The tail of a motor shaft steps down from 15.95 mm to a 15.01 mm journal. Its rear bearing, a 6802 with 15 mm bore, is pressed on with the inner ring's front face 3 mm behind that step. The bearing wants a shoulder of at least 17 mm diameter; its inner ring is 18 mm outside, and the outer ring stands still. The shaft can't have such a shoulder itself, because magnets with a 16 mm bore are slid on from this end first.

Provide the shoulder. A spring pushes the bearing toward the step with 25 N, and the press load of fitting goes the same way. A fixed tube with an 18.6 mm bore surrounds this spot. Speed is 4,000 rpm, both directions. Quantity 1,000 a year, in an enclosed, lightly greased space.

Since the shoulder has to come after the magnets, it is a loose ring, 3 mm long, trapped between step and bearing.

Its outside is 17.6 mm. That is above the 17 mm the bearing wants, below the 18 mm edge of the inner ring, so it can't rub the outer one, and 0.5 mm clear of the tube all round.

The bore is 15.05 mm, 0.04 over the journal: it slides on by hand and still runs true. Its edges are broken by only 0.1 mm, because the shaft's step is narrow. From 15.25 to 15.95 mm there are 17 mm² of contact, and the spring puts 1.5 MPa on them. Press loads are far higher, so the ring is steel, not a soft metal.

Free-cutting bar is turned, bored and parted off, then faced to length so that both ends are parallel. It is blackened against rust.

CAD program (FreeCAD, mm):

```python
"""Bearing spacer. The rear bearing's shoulder. It is a loose ring, because the magnets go on from this end."""

import FreeCAD as App
import Part
from FreeCAD import Vector

BREAK = 0.2
BORE_BREAK = 0.1
SPACER_D, SPACER_BORE, SPACER_L = 17.6, 15.05, 3  # a 6802 wants a shoulder of 17 or more

SPACER_OUTSIDE = [
    (SPACER_D / 2 - BREAK, 0),
    (SPACER_D / 2, BREAK),
    (SPACER_D / 2, SPACER_L - BREAK),
    (SPACER_D / 2 - BREAK, SPACER_L),
]
SPACER_INSIDE = [
    (SPACER_BORE / 2 + BORE_BREAK, SPACER_L),
    (SPACER_BORE / 2, SPACER_L - BORE_BREAK),
    (SPACER_BORE / 2, BORE_BREAK),
    (SPACER_BORE / 2 + BORE_BREAK, 0),
]

# Half of the turned section, as (radius, z)
points = [Vector(r, 0, z) for r, z in SPACER_OUTSIDE + SPACER_INSIDE]
section = Part.Face(Part.makePolygon(points + [points[0]]))
spacer = section.revolve(Vector(0, 0, 0), Vector(0, 0, 1), 360)

result = spacer
Part.show(result)
```
